- Rear half of a toy robot's head. It closes the head over the eye's wiring and helps to hold neck, aerial and ear cap.
- Datum: the seam plane through the neck's axis, and the torso's top face. The head turns 15 degrees each way just above that face.
- Front half: same outline on the seam. Its screw post, 4.6 mm across, stands 1 mm past the seam, in the middle and 20.2 mm up. The skull is 20.4 mm wide and its top 25.9 mm up; round ears, 10.2 mm across, end 12.6 mm from the middle.
- Neck: a block 8 mm wide reaches 6 mm behind the seam and must turn the head. An 11 mm flange lies 2.0 mm above the torso, and the head's floor runs between the two.
- Ears: 4.6 mm pegs, 12.3 mm up, with 6.8 mm heads inside. The right one stays fixed. The left one turns by hand and carries a ring of 1.5 mm rubber cord, 10.2 mm from the middle, which the ear must squeeze by about a sixth.
- Falls from a table.

All neighbours cross the seam, so they can be trapped in notches as the two halves meet. The shell is ABS, 1.5 mm thick, and one screw closes it. The screw's head sits in a well at the back, near the top, clear of ears and wiring.

The floor is 1.5 mm thick in the 2.0 mm between torso and flange, so the head turns freely but can't lift off. The neck's notch has sides that lean 3 degrees, because core and cavity shut on each other there. It is sized to bear on the block's rear corners, which keeps the head from rattling.

The two ear holes differ. The right one is 4.56 mm and grips its peg; the left one is 4.8 mm and lets the aerial turn. Inside the left ear the wall is about 7.1 mm across at the rubber ring. That leaves 1.26 mm for the 1.5 mm cord, and the aerial stays where it is set.

CAD program (CadQuery, mm):

```python
"""Head back. X runs to the robot's left, Y up and Z forward from the seam; the last step mirrors the half to the back.

Heights count from the floor under the robot: the torso's top face is at Y = 154.4 (NECK_SEAT).
"""

import math
import cadquery as cq

NECK_SEAT = 154.4
EAR_HEIGHT = 166.7
WALL = 1.5
DRAFT = math.tan(math.radians(1.5))
CORE_DRAFT = math.tan(math.radians(0.7))
SHUT_DRAFT = math.tan(math.radians(3))  # the sides of notches, along which the core shuts on the cavity
CLEAR_D = 2.4
POST_D, WELL_D, WELL_BOSS_D = 4.6, 4.7, 7
POST_SPIGOT = 1  # a post stands this far past the seam, and locates the other half
WELL_FLOOR = 2.4  # seam to the underside of a screw's head


def peg(at, d, z0, z1, draft=0):
    """A round pin or hole along Z, d across at z0; a positive draft narrows it toward z1."""
    base, high = cq.Vector(*at, z0), z1 - z0
    if draft:
        return cq.Solid.makeCone(d / 2, d / 2 - draft * high, high, base)
    return cq.Solid.makeCylinder(d / 2, high, base)


def running(steps):
    """The running total of the steps, from 0."""
    totals = [0]
    for step in steps:
        totals.append(totals[-1] + step)
    return totals


def row_at(rows, s):
    """The row at s, on smooth curves that pass through the given rows and never overshoot them."""
    s = min(max(s, rows[0][0]), rows[-1][0])
    k = min(sum(row[0] <= s for row in rows), len(rows) - 1) - 1

    def rate(j, i):
        return (rows[j + 1][i] - rows[j][i]) / (rows[j + 1][0] - rows[j][0])

    def slope(j, i):
        p, q = rate(max(j - 1, 0), i), rate(min(j, len(rows) - 2), i)
        return 2 * p * q / (p + q) if p * q > 0 else 0

    step = rows[k + 1][0] - rows[k][0]
    t = (s - rows[k][0]) / step
    return [
        (1 - t) ** 2 * ((1 + 2 * t) * rows[k][i] + t * step * slope(k, i))
        + t * t * ((3 - 2 * t) * rows[k + 1][i] + (t - 1) * step * slope(k + 1, i))
        for i in range(len(rows[0]))
    ]


def arch(half, high, full, lean=DRAFT, count=8):
    """Points (across, height) over a span. Fullness 2 is an ellipse, 5 nearly square."""
    fine = []
    for k in range(61):
        c, s = math.cos(k * math.pi / 120), math.sin(k * math.pi / 120)
        size = (c ** full + s ** full) ** (1 / full)
        u, v = c / size, s / size
        fine.append((u * (half - v * min(lean * high, half / 2)), high * v))
    run = running(math.dist(p, q) for p, q in zip(fine, fine[1:]))
    quarter = []
    for k in range(count):
        s = run[-1] * k / count
        j = sum(r <= s for r in run) - 1
        t = (s - run[j]) / (run[j + 1] - run[j])
        quarter.append(tuple(p + t * (q - p) for p, q in zip(fine[j], fine[j + 1])))
    return [*[(-a, h) for a, h in quarter], (0, high), *reversed(quarter)]


def bspline(points):
    """The uniform cubic B-spline with these control points."""
    p = [cq.Vector(*point) for point in points]
    knots = [
        p[0],
        p[1] * (1 / 4) + p[2] * (7 / 12) + p[3] * (1 / 6),
        *[(a + b * 4 + c) * (1 / 6) for a, b, c in zip(p[2:], p[3:], p[4:-2])],
        p[-2] * (1 / 4) + p[-3] * (7 / 12) + p[-4] * (1 / 6),
        p[-1],
    ]
    return cq.Edge.makeSpline(
        knots,
        tangents=[(p[1] - p[0]) * 3, (p[-1] - p[-2]) * 3],
        parameters=[float(k) for k in range(len(knots))],
        scale=False,
    )


def hump(rows, inset=0):
    """A sculpted half body on the seam, lofted through rows (place, half width, height, fullness). An inset gives the room inside it."""

    def offset_row(s):
        near = [(row_at(rows, s + inset * math.sin(t / 4)), inset * math.cos(t / 4)) for t in range(-6, 7)]
        return [s, min(r[1] - d for r, d in near), min(r[2] - d for r, d in near), row_at(rows, s)[3]]

    def change(a, b):
        return max(abs(a[1] - b[1]), abs(a[2] - b[2]))

    first, last = rows[0][0] + inset, rows[-1][0] - inset
    fine = [offset_row(first + (last - first) * k / 150) for k in range(151)]
    fine = [row for row in fine if row[1] > 1.25 and row[2] > 1.2]
    run = running(math.hypot(b[0] - a[0], change(a, b)) for a, b in zip(fine, fine[1:]))
    count = min(max(round(run[-1] / 2.5), 8), 26)
    spaced = [(s, *row) for s, row in zip(run, fine)]
    stations = [row_at(spaced, run[-1] * k / count)[1:] for k in range(count + 1)]
    sections = []
    for k, (s, half, high, full) in enumerate(stations):
        before, after = stations[max(k - 1, 0)], stations[min(k + 1, count)]
        steep = min(math.hypot(1, change(before, after) / (after[0] - before[0])), 3)
        points = [(a, s + DRAFT * h * (1 - 2 * k / count), h) for a, h in arch(half, high, full, DRAFT * steep)]
        curve = bspline(points)
        chord = cq.Edge.makeLine(curve.endPoint(), curve.startPoint())
        sections.append(cq.Wire.assembleEdges([curve, chord]))

    # The sculpted skin, closed by flat ends and a flat seam
    skin = max(cq.Solid.makeLoft(sections).Faces(), key=lambda face: face.Area())
    edges = sorted(skin.Edges(), key=lambda edge: edge.Center().z)
    sides, ends = edges[:2], edges[2:]
    chords = [cq.Edge.makeLine(end.startPoint(), end.endPoint()) for end in ends]
    caps = [cq.Face.makeFromWires(cq.Wire.assembleEdges([end, chord])) for end, chord in zip(ends, chords)]
    seam = cq.Face.makeFromWires(cq.Wire.assembleEdges([sides[0], chords[0], sides[1], chords[1]]))
    return cq.Workplane(obj=cq.Solid.makeSolid(cq.Shell.makeShell([skin, *caps, seam])))


COLLAR_D = 19
RUN = 0.3  # play of moulded bearings

SKULL = ((157.6, 6, 9.7, 7, 2.4), (160, 7.5, 10.3, 8.4, 2.4), (163, 9, 10.7, 9.8, 2.3), (168, 10, 10.9, 11, 2.4), (173, 10.2, 11.1, 11.2, 2.4),
         (176, 9.5, 10.3, 10.2, 2.3), (178.4, 7.4, 7.9, 7.8, 2.2), (179.8, 4.8, 5, 5, 2), (180.3, 2.2, 2.2, 2.2, 2))
HEAD_FOOT = NECK_SEAT + 0.25
NECK_TOP, NECK_TOP_D = 164, 16.8
EAR_D = 10.2
EAR_FACE = 12.6
EAR_PEG_D = 4.6
EAR_GRIP = 0.04
EAR_PLAY = 0.2
HEAD_SCREW = (0, 174.6)
NECK_KEY_W, NECK_KEY_L = 8, 12  # its flanks lie square to the head's seam, so that a twist doesn't wedge the halves apart


def ear(side, inset):
    r0, r1 = EAR_D / 2 + 0.3 - inset, EAR_D / 2 - 0.1 - inset
    x0, x1 = side * 5, side * (EAR_FACE - inset)
    lean = side * CORE_DRAFT  # ends that lie along the pull have draft
    points = [(x0 - lean * r0, 0), (x0, r0), (x1, r1), (x1 + lean * r1, 0)]
    section = cq.Sketch().polygon([*points, points[0]])
    if not inset:
        section = section.vertices("not <Y").fillet(0.6).reset()
    return cq.Workplane("XY", origin=(0, EAR_HEIGHT, 0)).placeSketch(section).revolve(180, (0, 0, 0), (1, 0, 0))


def collar(inset):
    r0, r1 = COLLAR_D / 2 - inset, NECK_TOP_D / 2 - inset
    y0, y1 = HEAD_FOOT + 0.1 + inset, NECK_TOP
    return (
        cq.Workplane("XY")
        .polyline([(0, y0 - CORE_DRAFT * r0), (r0, y0), (r1, y1), (0, y1 + CORE_DRAFT * r1)])
        .close()
        .revolve(180, (0, 0, 0), (0, -1, 0))
    )


def head_form(inset=0):
    rows = [(s, half, back, full) for s, half, _, back, full in SKULL]
    return hump(rows, inset).union(collar(inset)).union(ear(-1, inset)).union(ear(1, inset))


# The room of the shell, less the boss round the screw's head
room = head_form(WALL).cut(cq.Workplane(obj=peg(HEAD_SCREW, WELL_BOSS_D, 0, 30, -CORE_DRAFT)))
shell = head_form().cut(room)

# The screw's well
for hole in (
    peg(HEAD_SCREW, POST_D + 0.15, 0, POST_SPIGOT),
    peg(HEAD_SCREW, CLEAR_D, 0, WELL_FLOOR + 1),
    peg(HEAD_SCREW, WELL_D, WELL_FLOOR, 30, -CORE_DRAFT),
):
    shell = shell.cut(cq.Workplane(obj=hole))

# Notches in the seam, for the neck post's key and the two ear pegs
half = NECK_KEY_W / 2 + 0.02 + SHUT_DRAFT * (NECK_KEY_L / 2 + 1)  # the key bears at its corners
depth = NECK_KEY_L / 2 + RUN + 1
narrowing = 2 * SHUT_DRAFT * depth
key_notch = (
    cq.Workplane("XY", origin=(0, HEAD_FOOT + WALL / 2, -1))
    .rect(2 * half, WALL + 2)
    .workplane(offset=depth)
    .rect(2 * half - narrowing, WALL + 2 - narrowing)
    .loft(ruled=True)
)
shell = shell.cut(key_notch)
for side, fit in ((-1, -EAR_GRIP), (1, EAR_PLAY)):
    ear_notch = (
        cq.Workplane("YZ", origin=(side * 10, EAR_HEIGHT, 0))
        .circle((EAR_PEG_D + fit) / 2)
        .extrude(side * (EAR_FACE + 1 - 10))
    )
    shell = shell.cut(ear_notch)

result = shell.mirror("XY")
```
